- Bearing block in which one round end of a crusher's toggle plate rocks. One sits in the moving jaw, one in the adjusting block.
- Datum: the axis of the toggle's end, at mid-length; depths run away from the toggle.
- Toggle end: radius 49.9 mm, 990 mm long, cast iron, rocking about 4°.
- Carrier: a slot 170.2 mm wide, from 55 to 135 mm deep.
- Keeper bars, 19 mm thick, lie on the carrier's face with their inner edges 71 mm from the middle.
- Rubber wipers cross at 21.7 mm deep.
- End plates close the slot at ±500 mm. Each has a 30 mm hole at a depth of 72 mm; the grease gun reaches only one of them.
- Thrust: 2.14 MN at 220 strokes a minute; an estimated 7.7 MN once, when the toggle breaks in overload.
- Abrasive dust; 40 a year.

A slow rocking joint under 2.14 MN wants a wide, hard and greased hollow. I cut it to a radius of 50 mm. With the grease groove taken off, the toggle bears on about 79,300 mm²: 27 MPa in work, and 97 MPa when the toggle breaks.

The block is milled from 42CrMo4 bar. Only the hollow is induction hardened, so the rest stays tough. It is then ground lengthwise with a wheel dressed to its radius, as a hone finds no opposite wall in an open hollow. Below the hollow 85 mm of steel spreads the thrust over the slot's floor.

The foot is 170 mm wide and the neck 136 mm. This leaves a 17 mm shoulder on each side for the keepers to hold. The lips end 22 mm from the axis, just under the wipers.

Grease enters at one end and reaches the middle of the hollow through an 8 mm way. The groove there is 900 mm long and ends blind, 45 mm inside the toggle's ends, so grease must pass through the joint. At about 127 kg, the seat has an M16 lifting hole in each end.

The part in build123d (millimetres):

```python
"""Toggle seat."""

from collections import namedtuple
from build123d import *

Port = namedtuple("Port", "spot thread pitch depth way")
LEAD_IN = 2
SIDES = FAR, NEAR = 1, -1
SPOT_DEPTH = 3
SEAT_PORT = Port(None, 10, 1, 12, 8)
TOGGLE_R = 50
SEAT_HALF, SEAT_FLOOR, SEAT_FACE, SEAT_LIP = 500, 135, 55, 22
SEAT_W = 170
SEAT_NECK = 136
SEAT_EDGE = 4
SEAT_EYE_X = -108
SEAT_PORT_X = -72
SEAT_PORT_REACH = SEAT_HALF + 10
GREASE_GROOVE = (6, 3, 900)
EYE_DEPTH = {16: 36, 24: 50}  # of the holes for DIN 580 eye bolts and for pullers, by thread
X = Vector(1, 0, 0)
Y = Vector(0, 1, 0)
ON_FLOOR = (Align.CENTER, Align.CENTER, Align.MIN)


def outline(corners, plane=Plane.XY):
    """A closed sketch through corners (u, v) or (u, v, radius)."""
    with BuildSketch(plane) as sketch:
        Polygon(*[c[:2] for c in corners], align=None)
        for u, v, radius in (c for c in corners if len(c) == 3):
            fillet(sketch.vertices().sort_by_distance((u, v, 0))[0], radius)
    return sketch.sketch


def side_view(y=0):
    return Plane.XZ.offset(-y)


def facing(point, way):
    """A place at point whose z points along way."""
    return Location(Plane(point, x_dir=Y if abs(way.Y) < 0.5 else X, z_dir=way))


def drill(places, way, d, depth):
    """Holes in the piece being built, from each place along way."""
    with Locations(*[facing(p, way) for p in places]):
        Cylinder(d / 2, depth, align=ON_FLOOR, mode=Mode.SUBTRACT)


def drill_port(port, places, way, reach):
    """Spot face, thread, and the drilled way on to the bearing"""
    if port.spot:
        drill(places, way, port.spot, SPOT_DEPTH)
    drill(places, way, port.thread, port.depth)
    drill(places, way, port.way, reach)


def both_ends(half):
    return [(r, -z, *radius) for r, z, *radius in half[::-1]] + half


SEAT_FLANK = [(-SEAT_FLOOR, SEAT_W / 2 - SEAT_EDGE), (SEAT_EDGE - SEAT_FLOOR, SEAT_W / 2), (-SEAT_FACE, SEAT_W / 2), (-SEAT_FACE, SEAT_NECK / 2, LEAD_IN), (-SEAT_LIP, SEAT_NECK / 2)]
SEAT_PORT_AT, SEAT_FEED, SEAT_FEED_L = (SEAT_PORT_X, FAR * SEAT_HALF, 0), (-TOGGLE_R, 0, 0), SEAT_PORT.way - SEAT_PORT_X - TOGGLE_R

groove_r, groove_depth, groove_l = GREASE_GROOVE
with BuildPart() as groove:
    Cylinder(groove_r, groove_l - 2 * groove_r, rotation=(90, 0, 0))
    with Locations(*[(0, s * (groove_l / 2 - groove_r)) for s in SIDES]):
        Sphere(groove_r, rotation=(90, 0, 0))
with BuildPart() as seat:
    with BuildSketch(side_view()):
        add(outline(both_ends(SEAT_FLANK)))
        Circle(TOGGLE_R, mode=Mode.SUBTRACT)
    extrude(amount=SEAT_HALF, both=True)
    with Locations((groove_r - groove_depth - TOGGLE_R, 0)):  # the grease groove is fed at its middle, and ends blind under the toggle
        add(groove.part, mode=Mode.SUBTRACT)
    for s in SIDES:
        drill([(SEAT_EYE_X, s * SEAT_HALF, 0)], Y * -s, 16, EYE_DEPTH[16])
    drill_port(SEAT_PORT, [SEAT_PORT_AT], -Y, SEAT_PORT_REACH)
    drill([SEAT_FEED], -X, SEAT_PORT.way, SEAT_FEED_L)

result = seat.part
```
